On each wheel axle of a small indoor robot, two 6000 ball bearings (10 x 26 x 8 mm) sit with their facing sides 20 mm apart, and something must keep their inner rings at that distance. The axle is 10 mm k5 and turns at about 97 rpm; the inner rings are 15.1 mm across at their faces, and the outer rings begin at 15.7 mm and stand still. The first bearing is pressed against a collar, this part follows, and the second bearing is pressed up to it with a force that I take as 1 kN. The robot uses two, so 200 a year.

A plain turned tube does this, and only its length and the squareness of its ends matter. I turn and ream it from 6061 bar, part it off and face it to 20 mm.

The outside is 14 mm, inside the inner ring's 15.1, so it can't touch the outer ring, which stands still. The bore is 10.1 mm: it slips over the k5 axle by hand, and only the bearings need the press.

The outer edges have 0.4 mm chamfers, which leave an end face of 13.2 over 10.1 mm, or 57 mm². The press's 1 kN puts 18 MPa on that, far below what the aluminium yields at, so the length stays true after assembly.

The part in CadQuery (millimetres):

```python
"""Bearing sleeve. Parts the two inner rings."""

import cadquery as cq

AXLE_D = 10
SLEEVE_L = 20
COLLAR_D = 14

SLEEVE_BORE = AXLE_D + 0.1

result = (
    cq.Workplane("XY")
    .circle(COLLAR_D / 2)
    .extrude(SLEEVE_L)
    .faces("<Z or >Z")
    .edges()
    .chamfer(0.4)
    .cut(cq.Workplane("XY").circle(SLEEVE_BORE / 2).extrude(SLEEVE_L))
)
```
